We need a seal between the sewing machine's arm and the cover on top of its column. Oil is thrown up inside the column and must not creep out at this joint.

Take the centre of the arm's opening as datum, x to the right and y to the back. The opening is 42 mm in x and 58 mm in y, with 8 mm corners. Three M4 screws pull the cover down at (-24, -30), (-24, 28) and (27, -1). The arm is 6 mm thick under the joint, and the first and the last of their tapped holes go through into the column. Both faces are flat, and the cover is placed to leave 1 mm between them. On the left the arm steps up at x = -36. The cover's rim ends at x = 47.5 and runs from y = -48 to 46, with 41 mm corners on the right. The cover comes off for service now and then. 300 a year.

The joint is flat and sees splashed oil without pressure, so a soft sheet squeezed by three screws is enough between the faces. It does not seal the two screw holes that open into the column: oil can creep up their threads and out under the heads. All three screws therefore go in with thread sealant, so that they can't be mixed up, and get it afresh each time the cover has been off. The note at the head of the model says so. I cut the sheet from 1.2 mm cork. The 1 mm gap squeezes it by 0.2 mm, which takes up small unevenness in the two faces.

The window repeats the arm's 42 × 58 mm opening, so no loose edge hangs into the column. The outline is 75 × 84 mm with 32 mm corners on the right, which keeps it inside the cover's rounded rim. Round the window that leaves a band at least 11 mm wide.

The screw holes are 4.5 mm, to pass M4 freely. The narrowest web, between the rear left hole and the corner of the window, is 2.8 mm; cork much thinner than that tears in handling. A flat outline needs no tool, only a cutting file.

The model, in CadQuery:

```python
"""Top gasket. The centre of the arm's opening lies at x = 239, y = 21, and the underside at z = 0.

The cover's three screws go in with thread sealant, put on afresh each time the cover has been off.
"""

import cadquery as cq

CORK = 1.2
TOP_X = 203
TOP_SCREWS = [(215, -9), (215, 49), (266, 20)]
TOP_WINDOW = (239, 21, 42, 58)

gasket = (
    cq.Workplane("XY", origin=(TOP_X + 1, -22, 0))
    .box(279 - (TOP_X + 1), 62 + 22, CORK, centered=False)
    .edges("|Z and >X")
    .fillet(32)
)

window = (
    cq.Workplane("XY")
    .center(*TOP_WINDOW[:2])
    .rect(*TOP_WINDOW[2:])
    .extrude(CORK)
    .edges("|Z")
    .fillet(8)
)

screws = cq.Workplane("XY").pushPoints(TOP_SCREWS).circle(4.5 / 2).extrude(CORK)

result = gasket.cut(window).cut(screws)
```
